Three small blades of a robotic mower swing on a rotating carrier, which is your part. It turns at 2,800 rpm in either direction and must come to rest within 2 seconds, so keep its inertia low.

Zero is the lower face of the motor's hub, 38 mm across; down is negative. The hub has a 12 mm pilot, 4 long, and three M4 threads on a 28 mm circle. The shaft's own screw head reaches -8.1. The blades pivot at three places on a radius of 65, on M4 shoulder screws from below. Each shoulder is 5.5 across and 1.2 long, with the blade's lower face at -9 and the blade 0.6 thick. A blade pulls outward with 16 N and may hit stones.

A guard surrounds it: stay inside radius 92, or 87 above zero, and below +4. Wet grass all season. 30,000 a year.

Inertia decides the material. A 1.5 mm steel disc of 150 mm weighs about 208 g; a 3 mm disc in glass-filled nylon weighs about 80 g with the ribs and bosses that injection moulding adds in the same shot. The nylon also takes knocks from stones.

The middle lies on the hub's face, and the disc then dishes down by 4 mm. This brings the plate close to the blades, while the screw heads in the middle stay above the blade plane.

Each pivot has a 10 mm boss, 9.3 high, with a 5.6 mm hole for a pressed-in M4 insert, since a thread in nylon would wear as blades are changed. The usual M4 insert is about 6 mm across its knurl and needs that size: a 5 mm hole would be 0.6 mm too small, and the insert could split the boss or sit crooked in it. The hole leaves 2.2 mm of wall. Press the inserts in hot and flush, as the shoulders land on them: where an insert sits deep, the 5.5 mm shoulder follows it into the hole and takes as much from the blade's play. The boss ends at -7.8, where the screw's shoulder lands. The blade keeps 0.6 mm of play and swings 1.4 mm under the plate.

Six ribs, three of them running through the bosses, and a raised rim stiffen the plate. The centre hole is 12.2 mm and the screw holes 4.4, so the pilot centres the disc.

The model, in FreeCAD:

```python
"""Disc. z is up from the ground, at the 60 mm cutting height; the hub's lower face, the brief's zero, is at z = 69."""

import math
import FreeCAD as App
import Part
from FreeCAD import Vector

CUT_Z = 60
PIVOT_R = 65
DISC_R = 75
SHOULDER_H = 1.2
HUB_PILOT = 12
HUB_Z = (65, 69, 74, 80)
HUB_PCD = 28


def around(radius, count, start=0):
    return [(radius * math.cos(a), radius * math.sin(a)) for a in (math.radians(start + 360 * k / count) for k in range(count))]


def peg(x, y, root, tip, d, draft=0.6):
    """A drafted boss, pin or cored hole, d across at its tip."""
    length = abs(tip - root)
    return Part.makeCone(d / 2 + length * math.tan(math.radians(draft)), d / 2, length, Vector(x, y, root), Vector(0, 0, tip - root))


def rod(x, y, z0, z1, d):
    return Part.makeCylinder(d / 2, abs(z1 - z0), Vector(x, y, min(z0, z1)))


def turned(profile):
    """A solid of revolution about an upright axis, through corners (r, z)."""
    points = [Vector(r, 0, z) for r, z in profile]
    face = Part.Face(Part.makePolygon(points + points[:1]))
    return face.revolve(Vector(0, 0, 0), Vector(0, 0, 1), 360)


def rib(a, b, z0, z1, thick=1.8, draft=0.7):
    """A drafted rib from a to b, with its root at z0."""
    a, b = Vector(*a), Vector(*b)
    along = b - a
    length = along.Length
    side = thick / 2
    inset = (z1 - z0) * math.tan(math.radians(draft))
    # the wedge narrows along its y, which is then turned upright
    wedge = Part.makeWedge(0, z0, -side, -side + inset, inset, length, z1, side, side - inset, length - inset)
    angle = math.degrees(math.atan2(along.y, along.x))
    wedge.Placement = App.Placement(a, App.Rotation(Vector(0, 0, 1), angle) * App.Rotation(Vector(1, 0, 0), 90))
    return wedge


def hub_holes():
    return around(HUB_PCD / 2, 3, 60)


def disc_line(inset):
    return [(0, HUB_Z[1] - inset), (22 - inset * 0.15, HUB_Z[1] - inset), (38 - inset * 0.15, CUT_Z + 5 - inset), (DISC_R, CUT_Z + 5 - inset)]


pad = CUT_Z + SHOULDER_H
disc = turned(disc_line(0) + disc_line(3)[::-1])
disc = disc.fuse(turned([(DISC_R - 2.2, CUT_Z + 4), (DISC_R, CUT_Z + 4), (DISC_R, CUT_Z + 5), (DISC_R - 0.2, CUT_Z + 8), (DISC_R - 2, CUT_Z + 8)])).removeSplitter()
disc = disc.multiFuse([rib((x * 0.45, y * 0.45), (x, y), CUT_Z + 4.6, CUT_Z + 7.6) for x, y in around(DISC_R - 1, 6)]).removeSplitter()
for x, y in around(PIVOT_R, 3):
    disc = disc.multiFuse([peg(x, y, CUT_Z + 3, CUT_Z + 10.5, 10), rod(x, y, pad, CUT_Z + 3, 10)])
    disc = disc.cut(rod(x, y, pad - 1, CUT_Z + 12, 5.6))  # for an M4 insert, about 6 across its knurl
disc = disc.cut(rod(0, 0, HUB_Z[1] - 5, HUB_Z[1], HUB_PILOT + 0.2))
for x, y in hub_holes():
    disc = disc.cut(rod(x, y, HUB_Z[1] - 5, HUB_Z[1], 4.4))

result = disc.removeSplitter()
Part.show(result)
```
